A trumpeter's left ring finger moves the third valve's slide out and back while playing, and must not slip off in either direction. The finger is up to 20 mm thick. The piece that holds it is silver-brazed to the top of a 7 mm stud, 8.95 mm above the slide's axis; the stud's end can be cupped to suit. The finger pushes with up to 30 N along the slide, level with the middle of the hold. It is in contact with skin and sweat for hours, and 1,200 a year are needed.

A closed ring pushes and pulls equally well and can't lose the finger. It is turned from C360 brass tube, tumbled and silver plated.

The bore is 22 mm, which leaves 2 mm for a 20 mm finger. The wall is 1.5 mm, so the outside is 25 mm, and the ring is 5 mm wide to spread the push on the skin. The outer edges have 0.3 mm chamfers, and tumbling breaks the inner ones.

Strength decides the section, because brazing to the stud softens the brass. At 30 N I estimate 105 MPa near the foot, against a yield of about 125 MPa. That margin is small and still has to be tested. A thicker wall would help, at the cost of a bulkier ring between the fingers.

The model, in CadQuery:

```python
"""Finger ring, centred on the origin with its bore along z.

On the instrument the bore lies across the slide, its centre 21.45 mm above the slide's axis.
"""

import cadquery as cq

RING_D = 25
RING_WALL = 1.5
RING_W = 5

result = (
    cq.Workplane("XY")
    .workplane(offset=-RING_W / 2)
    .circle(RING_D / 2)
    .extrude(RING_W)
    .edges("%CIRCLE")
    .chamfer(0.3)
    .cut(
        cq.Workplane("XY")
        .circle(RING_D / 2 - RING_WALL)
        .extrude(RING_W, both=True)
    )
)
```
